A robot's flippers are swung by a spur pair, and this is its large wheel. Its mate is a hardened steel pinion of 22 teeth, module 2, 20°, 18 wide, at 86 mm centres. The wheel isn't keyed to anything. It sits on a 40 mm hub, clamped with 12.8 kN between two friction linings 80 across and 40.4 inside, and slips there at 320 N m. The rated torque is 270 N m at 5 rpm, with shocks. The linings must stay free of grease, and the pair runs in the hull's dry interior. We need 120 a year. Keep the weight down where the load allows.

The centres fix 64 teeth: 2 × 86 / 2 − 22. At the slip torque the teeth carry 320 / 0.064 = 5 kN, and I estimate about 1,480 MPa on the flanks at rated torque with shocks. Only case-hardened steel bears that, and not with much to spare, so the wheel is hobbed from 16MnCr5, case hardened and then ground in the bore. It is as wide as its pinion.

The middle stays solid out to 81 across, so each lining has a full face to grip. Outside it, eight spokes 7 wide carry a rim 5.5 thick below the tooth roots, and the windows between them save weight.

Grease would reach the linings. At 5 rpm a dry film does instead, bonded to phosphated teeth; the friction faces are masked.

CAD program (CadQuery, mm):

```python
"""Flipper gear. Gripped between the linings of the slip clutch: 12.8 kN on two faces at 31 mm and a friction of 0.4 slip at 320 N m, and at 298 after 0.35 of wear.

It turns at 5 rpm and runs on a bonded dry film, so that no grease comes near the linings."""

import math
import cadquery as cq

DRIVE_MODULE = 2
GEAR_TEETH = 64
GEAR_W = 18
GEAR_BORE = 40
CLUTCH_D = 80


def polar(radius, angle):
    return radius * math.cos(math.radians(angle)), radius * math.sin(math.radians(angle))


def gear_outline(module, teeth, backlash, shift=0):
    """Involute teeth of 20 degrees, the first on +x. A shift, which is 0 here, moves them outward."""
    pitch_r = module * teeth / 2
    base, tip, root = pitch_r * math.cos(math.radians(20)), pitch_r + module + min(shift, 0.3 * module), pitch_r - 1.25 * module + shift
    backlash -= 2 * shift * math.tan(math.radians(20))

    def half_width(r):
        slant = math.acos(min(base / r, 1))
        return math.degrees(math.pi / teeth / 2 - backlash / pitch_r / 2 + math.tan(math.radians(20)) - math.radians(20) - math.tan(slant) + slant)

    foot = max(base, root + 0.3 * module)
    flank = [(r, half_width(r)) for r in (foot, (foot + tip) / 2, tip)]
    toe = flank[0][1] + math.degrees(0.25 * module / root)
    outline = cq.Workplane("XY").moveTo(*polar(root, toe - 360 / teeth))
    for k in range(teeth):
        a = 360 * k / teeth
        rise, fall = [polar(r, a - w) for r, w in flank], [polar(r, a + w) for r, w in reversed(flank)]
        outline = (
            outline.lineTo(*polar(root, a - toe))
            .lineTo(*rise[0])
            .threePointArc(rise[1], rise[2])
            .lineTo(*fall[0])
            .threePointArc(fall[1], fall[2])
            .lineTo(*polar(root, a + toe))
        )
    return outline.close()


hub_d = CLUTCH_D + 1
spokes = 8

gear = (
    gear_outline(DRIVE_MODULE, GEAR_TEETH, 0.12)
    .extrude(GEAR_W)
    .cut(cq.Workplane("XY").circle(GEAR_BORE / 2).extrude(GEAR_W))
    .edges(cq.selectors.BoxSelector((-1, -1, -1), (1, 1, GEAR_W + 1)))
    .chamfer(0.5)
)

windows = (
    cq.Workplane("XY")
    .circle(56)
    .circle(hub_d / 2)
    .extrude(GEAR_W)
    .cut(cq.Workplane("XY").polarArray(40, 0, 360, spokes).rect(50, 7).extrude(GEAR_W))
    .edges("|Z")
    .fillet(5.5)
)

result = gear.cut(windows)
```
